This cap closes one end of an air cylinder and stops the piston there. It sits in a 13 mm seat behind an internal retaining ring with an 11.5 mm bore. Measure inward from the ring's inner face: the seat wall is plain from 0.6 to 1.825 mm. From there to the shoulder, at 2.425 mm, an air passage opens through one side of it, and the 11 mm piston must stop at 2.425 too. The piston's axis is 0.6 mm off the seat's. Air enters at the shoulder, 6.1 mm from the seat's axis, or at the cylinder's other end through that passage, and has to reach the piston's face even when the piston rests on the cap. Pressure is up to 7 bar, at up to 80 °C, and the piston pushes with 68 N. The fitter presses the cap in by hand, so it must not jam. Quantity: 2,000 a year.

Seven bar on a 13 mm seat is 93 N against the ring. A turned and anodised 6061 disc, 12.8 mm across and 2.1 thick, carries that.

A 7 mm boss stands 0.325 mm proud of the inner face and meets the piston at the required plane. Around it the same 0.325 mm stays open for the air.

The rim's groove is 1.3 wide on an 11.4 mm root. An 11 x 1 O-ring stretches on to it and is squeezed 19 per cent in the seat. The groove ends 1.7 mm in from the ring, so the O-ring stays clear of the air passage at 1.825. The groove leaves a lip of 0.4 mm on each side, and the outer one bears on the retaining ring. At about 2.5 N per mm of rim and 0.45 mm of overhang it sees some 42 MPa.

Chamfers of 0.25 mm bring the rim's diagonal down to 12.9, so a tilted cap can't wedge in the 13 mm seat.

CAD program (CadQuery, mm):

```python
"""Bore cap. Its inner face is z = 0, and the ring's inner face is z = 2.1; the boss below z = 0 stops the piston's outward stroke."""

import cadquery as cq

STROKE = 3.2  # of the piston
BODY_L = 44.45
END_X = BODY_L / 2
GROOVE_MARGIN = 0.5
SLOT_OVERRUN = 0.2
PIVOT_D = 3
PIN_D = 2.5
INNER_LAND = 0.8
OUTER_LAND = 0.5
PISTON_GLAND = 1.15
SEAL_RESERVE = 0.6  # keeps the piston's seals off the slot in the cylinder wall where its pin passes out
SEAL_X = STROKE + PIN_D / 2 + SLOT_OVERRUN + SEAL_RESERVE + PISTON_GLAND / 2
PISTON_INNER, PISTON_OUTER = SEAL_X + PISTON_GLAND / 2 + INNER_LAND, SEAL_X + PISTON_GLAND / 2 + OUTER_LAND  # the piston's ends, from the axis of its pin
DRIVE_X = PIVOT_D / 2 + PISTON_INNER + STROKE  # from the body's middle to the axis of the piston's pin, when the piston rests on this cap
RING_T = 0.5
RING_X = END_X - GROOVE_MARGIN - RING_T
CAP_D, CAP_T, CAP_EDGE, CAP_BOSS_D = 12.8, 2.1, 0.25, 7  # its diagonal is 12.9, so it can't wedge in the seat
CAP_X = RING_X - CAP_T  # the air holds it against its ring, clear of the shoulder
CAP_BOSS = CAP_X - DRIVE_X - PISTON_OUTER  # its height brings the piston to rest level with the shoulder
CAP_CORD = 1
CAP_GLAND = 1.3
CAP_ROOT = 11.4

groove = (
    cq.Workplane("XY")
    .workplane(offset=(CAP_T - CAP_GLAND) / 2)
    .circle(CAP_ROOT / 2 + CAP_CORD)
    .circle(CAP_ROOT / 2)
    .extrude(CAP_GLAND)
)

cap = (
    cq.Workplane("XY")
    .circle(CAP_D / 2)
    .extrude(CAP_T)
    .edges("%CIRCLE")
    .chamfer(CAP_EDGE)
    .faces("<Z")
    .workplane()
    .circle(CAP_BOSS_D / 2)
    .extrude(CAP_BOSS)
    .cut(groove)
)

result = cap
```
